A water sensor hangs upright under a lander's float, held by a friction clamp. If that clamp slips, the sensor must not fall onto the steel ring below. This part, fixed to the sensor's body above the clamp, catches it.

- Sensor body: Ø57, smooth plastic, 1.1 kg. It must not be drilled or scratched.
- The clamp below is Ø69 round the body, and its top is 55 mm under this part. The ring is 106 mm below the sensor's lower end.
- Free height on the body: 45 mm. Free radius all round: 60 mm.
- Load: 22 N steady, with the crane's motion, and a knock if it drops the 55 mm.
- It goes on and off with ordinary hand tools, and fits bodies up to half a millimetre under size.
- Sea water, six months at a time.
- Four a year.

The body may not be drilled, so the catch has to hold by grip: a ring with one slit, pulled shut by one screw.

The ring is 5 mm thick, which makes it Ø67 outside. If the sensor slips, it lands on the Ø69 clamp after 55 mm, half the way to the steel ring. It is 24 mm high, to spread the grip over the plastic body.

The slit is 6 mm. Closing a 2 mm slit would shorten the bore's circumference by 2 mm and the diameter by 0.6 mm. That covers a body half a millimetre under size only if the bore is true, and a bore this wide, printed from powder, can come out 0.3 mm over size. Together they need 0.8 mm, or 2.5 mm of slit, so the ears could meet before the ring grips. The ears also lean together as the ring closes: at their tips, 48.5 mm from the axis against the bore's 28.5 mm, the 2.5 mm grows to 4.3 mm. So 4 mm would be too little as well, and 6 mm leaves 1.7 mm at the tips to pull the ring tight.

Two ears, 5 mm thick each, carry a 5.5 mm hole for an M5 screw. It sits 13 mm outside the body, so the head and nut clear the ring. The ears end 48.5 mm from the axis.

PA12 bends enough for the ring to close without cracking, doesn't corrode and is kind to the sensor's surface. Printed from powder, it needs no tool for four pieces a year.

The model, in build123d:

```python
"""CTD collar. A slit collar round the CTD, above its clamp."""

from build123d import *

clear = {3: 3.4, 4: 4.5, 5: 5.5, 6: 6.6, 8: 9, 10: 11}  # clearance holes, ISO 273 medium
ctd_d = 57
collar_gap = 6  # the ears lean together as the ring closes, and their tips need 4.3
collar_h = 24
CUT = Mode.SUBTRACT


def facing(origin, way):
    """A place whose z points along way."""
    return Location(Plane(origin=origin, z_dir=way))


collar_screw_x, collar_ear = ctd_d / 2 + 13, 16

with BuildPart() as p:
    with BuildSketch():
        Circle(ctd_d / 2 + 5)
        Rectangle(collar_screw_x + 7, collar_ear, align=(Align.MIN, Align.CENTER))
        Circle(ctd_d / 2, mode=CUT)
        Rectangle(collar_screw_x + 7, collar_gap, align=(Align.MIN, Align.CENTER), mode=CUT)
    extrude(amount=collar_h / 2, both=True)
    with Locations(facing((collar_screw_x, 0, 0), (0, 1, 0))):
        Cylinder(clear[5] / 2, collar_ear, mode=CUT)

result = p.part
```
